The cables of a robot's waist roll in two loops between the fixed base and the turning turret. Each loop must be held at both ends.

- Two of the four places hold a sleeved bundle 30.4 mm thick, the other two one of 19 mm.
- The bundle's centre line crosses the radius squarely, 158 mm from the waist axis.
- A boss on the casting has two M5 threaded holes on that radius, 131.5 and 141.5 mm from the axis. It ends at 147.5 mm and stands at least 4 mm proud.
- Space is free from 125 to 174 mm from the axis.
- The bundle is held by a replaceable strap up to 9 mm wide.
- The waist turns ±165°, so the bundle tugs both ways along its run.
- Nothing may cut strap or sleeve.
- 2,400 a year.

One flat bar can serve all four places, because the strap makes up the difference between the two bundles. I cut it by laser from 3 mm S235 sheet, 45 × 20 mm, reaching from 126 to 171 mm from the axis.

Two 5.5 mm holes take the M5 screws. Two screws in a row also stop the bar from swinging when the bundle tugs sideways.

The strap passes through two slots, 10 × 4 mm, set 13 mm apart and centred on 158 mm. Their long side lies along the bundle, as the strap's width does. Both slots lie beyond the end of the boss, so the strap runs through the 4 mm gap underneath.

The bar is tumbled, which rounds the slot edges that the strap bears on, and then zinc plated.

CAD program (FreeCAD, mm):

```python
"""Tie bar."""

import FreeCAD as App
import Part
from FreeCAD import Vector

CLEARANCE = {3: 3.4, 4: 4.5, 5: 5.5, 6: 6.6, 8: 9, 10: 11, 12: 13.5, 14: 15.5}  # ISO 273, medium
LOOP_R = 158
TIE_BAR = 3
TIE_SPAN, TIE_SCREW_RADII = (126, 171), (131.5, 141.5)


def slot(length, width, x, thickness):
    """A slot cutter centred on (x, 0), long in y."""
    r, h = width / 2, (length - width) / 2
    a, b = Vector(x + r, -h, 0), Vector(x + r, h, 0)
    c, d = Vector(x - r, h, 0), Vector(x - r, -h, 0)
    wire = Part.Wire([
        Part.LineSegment(a, b).toShape(),
        Part.Arc(b, Vector(x, h + r, 0), c).toShape(),
        Part.LineSegment(c, d).toShape(),
        Part.Arc(d, Vector(x, -h - r, 0), a).toShape(),
    ])
    return Part.Face(wire).extrude(Vector(0, 0, thickness))


inner, outer = TIE_SPAN

bar = Part.makeBox(outer - inner, 20, TIE_BAR, Vector(inner, -10, 0))
corners = [e for e in bar.Edges if e.BoundBox.ZLength > TIE_BAR / 2]
bar = bar.makeFillet(4, corners)

holes = [Part.makeCylinder(CLEARANCE[5] / 2, TIE_BAR, Vector(r, 0, 0)) for r in TIE_SCREW_RADII]
windows = [slot(10, 4, x, TIE_BAR) for x in (LOOP_R + 13 / 2, LOOP_R - 13 / 2)]

result = bar.cut(holes + windows)
Part.show(result)
```
